Pin for the foot of a lifting actuator, pushed in from one side and removable for service. The actuator turns on it through about 10° at each lift.

Stack along the pin, from the outer face inward:
- 0 to 8 mm: plate with a 20 mm reamed hole; the pin must not turn here.
- 9 to 39 mm: actuator eye, bore 20.2.
- 39.5 to 59 mm: spacer, bore 20.5.
- 59 to 67 mm: second plate, 20 mm reamed hole.

Up to 10 mm may stick out beyond the second plate, where cables run close by. The other actuator's pin lies opposite on the same axis, and the two second plates stand 100 mm apart. Outside the first plate there is room for a head 10 mm high.

Load: 15 kN across the pin from the eye, steady, with the machine outdoors in wet and grit. Two per machine, so 300 a year.

Bending decides the material. The 15 kN enters over the eye's 30 mm, between plates whose middles are 59 mm apart, and gives about 148 N m. On a 20 mm pin that is 148,000 / 780 = 190 MPa, so I take 42CrMo4. It is turned from quenched and tempered bar and ground, because the eye rubs on it, then zinc-plated against the wet. The sizes below hold with the zinc on.

The shank is 19.96. Under the head, 6 mm of it are 20.04 and press into the first plate, so the pin can't turn; a 2 mm taper leads into that fit. The rest slides through freely, which keeps the pressing short.

The pin can't be driven out for service. The press fit holds with up to about 7 kN, and between the ends of the two pins there are only 88 mm, crossed by cables, so no hammer gets at the inner end. So the head has an M8 thread in its middle, 12 deep, by which a puller draws the pin from outside once the circlip is off. An M8 screw of class 8.8 bears about 21 kN, three times what the fit holds. The hole is drilled 16 deep from the top of the head and ends 1 mm inside the eye, where the bending is only 40% of its peak. A dab of grease keeps grit out of the thread.

A head 30 across and 6 high stops it on the outside. Inside, a groove of 19 × 1.3 takes a standard circlip, with 0.5 mm of play over the 67 mm stack. The end stands out 5.8 mm and is chamfered by 1.

CAD program (build123d, mm):

```python
"""Link pin. z = 0 is the outer face of the first plate, under the head; the shank runs inward along -z."""

import math
from build123d import *

LINK_PIN = 20
PIN_PLAY = 0.04
PIN_HEAD, PIN_LAND, PIN_TAIL, GRIP_PLAY = 6, 6, 4, 0.5
SEAT_PRESS = 0.04
CIRCLIP_SLOT = 1.3
CIRCLIP_GROOVE = {20: 19, 25: 23.9}
LINK_GRIP = 67
PULL_THREAD, PULL_DEPTH, PULL_CORE, PULL_DRILL = 8, 12, 6.8, 16  # M8 in the head, for a puller: thread and its depth, core hole and its depth


def sin(angle):
    return math.sin(math.radians(angle))


def tan(angle):
    return math.tan(math.radians(angle))


def outline(corners):
    """A face through corners (x, y) or (x, y, radius)."""
    spots, ends = [Vector(*c[:2]) for c in corners], []
    for k, corner in enumerate(corners):
        here = spots[k]
        back, on = (spots[k - 1] - here).normalized(), (spots[(k + 1) % len(spots)] - here).normalized()
        half, radius = math.degrees(math.acos(back.dot(on))) / 2, corner[2] if len(corner) > 2 else 0
        ends.append((here + back * (radius / tan(half)), here + (back + on).normalized() * (radius / sin(half) - radius), here + on * (radius / tan(half))))
    with BuildSketch() as face:
        with BuildLine():
            for before, (start, middle, end) in zip(ends[-1:] + ends, ends):
                if (start - before[2]).length > 1e-6:
                    Line(before[2], start)
                if (end - start).length > 1e-6:
                    ThreePointArc(start, middle, end)
        make_face()
    return face.sketch


def turn(profile):
    """Revolves corners (radius, z) about z."""
    with BuildSketch(Plane.XZ) as section:
        add(outline(profile))
    revolve(section.sketch, axis=Axis.Z)


size = LINK_PIN
grip = LINK_GRIP

r, land, head, groove = (size - PIN_PLAY) / 2, (size + SEAT_PRESS) / 2, size / 2 + 5, CIRCLIP_GROOVE[size] / 2
first, second = -grip - GRIP_PLAY, -grip - GRIP_PLAY - CIRCLIP_SLOT
end = second - PIN_TAIL
with BuildPart() as pin:
    turn([(0, end), (r - 1, end), (r, end + 1), (r, second), (groove, second), (groove, first), (r, first), (r, -PIN_LAND - 2), (land, -PIN_LAND), (land, 0),
          (head, 0), (head, PIN_HEAD - 1), (head - 1, PIN_HEAD), (0, PIN_HEAD)])
    with Locations((0, 0, PIN_HEAD)):  # the puller's thread
        for across, depth in ((PULL_THREAD, PULL_DEPTH), (PULL_CORE, PULL_DRILL)):
            Cylinder(across / 2, depth, align=(Align.CENTER, Align.CENTER, Align.MAX), mode=Mode.SUBTRACT)

result = pin.part
```
